Two of these hold a prosthetic hand to its forearm, one from each side, and must come out again for service. Depths are from the seat under the head.

- **Cap:** 8.5 mm hole, with a head recess 10.4 mm across and 1.6 mm deep. The forearm's cover, under it, has the same round hole.
- **Forearm shell and wrist band:** 8.5 mm holes with a flat 3.1 mm from the axis.
- **Palm's spigot:** 8.7 mm hole, ending 13.6 mm deep. A quarter turn from the flat, anticlockwise as seen from the pin's head, one side of it is filled in to 3.5 mm from the axis. Behind lies a room 10 mm across, to 16.6 mm.
- **Release:** a 2 mm screwdriver enters that room square to the pin, 4.4 mm off its axis on the filled side.

Held level with 0.5 kg in it, the hand rocks on the shell's front edge with 0.65 N m at 11 mm. That puts about 30 N across each pin. No loose fasteners, please; 80 a year.

The pin has two jobs, so its section is split. About 34 mm² of solid shank, 8.3 mm across, carries the 30 N at roughly 1 MPa. Beside it a separate tongue does the latching, and no hand load passes through the tongue.

The tongue is 1.4 mm thick and free over 13.4 mm. Its square barb catches 0.65 mm behind the spigot's ledge. Pushing it in strains the root by 1.5 × 1.4 × 0.65 / 13.4² = 0.8%, which PLA bears. A 1 mm slot gives it room to spring back, and a tapered nose leads it in. The screwdriver presses on that same nose to let it go.

The flat, 3 mm from the axis, keeps the pin from turning. It is also the face that the pin is printed on, so the layers run along shank and tongue and aren't pulled apart when the tongue bends. The slot's roof slopes, so it needs no support.

CAD program (CadQuery, mm):

```python
"""Wrist pin. From the underside of its head. The solid shank carries the hand; the tongue's square barb catches by 0.65 inside the spigot."""

import cadquery as cq

LEAD_IN = 0.4
CAP_T = 3
CAP_LIP = 1.4
BARB_LAND = 0.3
BARB_PLAY = 0.3
WRIST_PIN_D = 8.3
WRIST_PIN_FLAT = 3
WRIST_HEAD_D = 10
WRIST_SHANK = 13.6  # through cap, cover, base, band and the palm's spigot
LATCH_IN, LATCH_OUT, LATCH_TOP, LATCH_ROOM, LATCH_ROOT, LATCH_NOSE = 2, 3.4, 1.5, 1, 0.5, 1.7  # the tongue that keeps each pin in

r, barb, slot = WRIST_PIN_D / 2, WRIST_SHANK + BARB_PLAY + BARB_LAND, LATCH_IN - LATCH_ROOM
head_r, head_t = WRIST_HEAD_D / 2, CAP_T - CAP_LIP

pin = (
    cq.Workplane("XZ")
    .polyline([
        (0, -barb - LATCH_NOSE),
        (r - 0.9, -barb - LATCH_NOSE),
        (r, -barb),
        (r, 0),
        (head_r, 0),
        (head_r, head_t - LEAD_IN),
        (head_r - LEAD_IN, head_t),
        (0, head_t),
    ])
    .close()
    .revolve(360, (0, 0), (0, 1))
)

# the slot round the tongue; its roof slopes, to be printed without support
pin = pin.cut(
    cq.Workplane("XY", origin=(0, 0, -LATCH_ROOT))
    .polyline([(slot, -r), (LATCH_IN, -r), (LATCH_IN, LATCH_TOP), (r + 1, LATCH_TOP), (r + 1, LATCH_TOP + r + 1 - slot), (slot, LATCH_TOP)])
    .close()
    .extrude(-barb - LATCH_NOSE)
)
pin = pin.cut(
    cq.Workplane("XY")
    .box(r, 2 * r, WRIST_SHANK + BARB_PLAY - LATCH_ROOT, centered=(False, True, False))
    .translate((LATCH_OUT, 0, -WRIST_SHANK - BARB_PLAY))
)

# the flat that it is printed on
pin = pin.cut(
    cq.Workplane("XZ", origin=(0, -WRIST_PIN_FLAT, 0))
    .rect(2 * WRIST_HEAD_D, 4 * WRIST_SHANK)
    .extrude(WRIST_HEAD_D)
)

result = pin
```
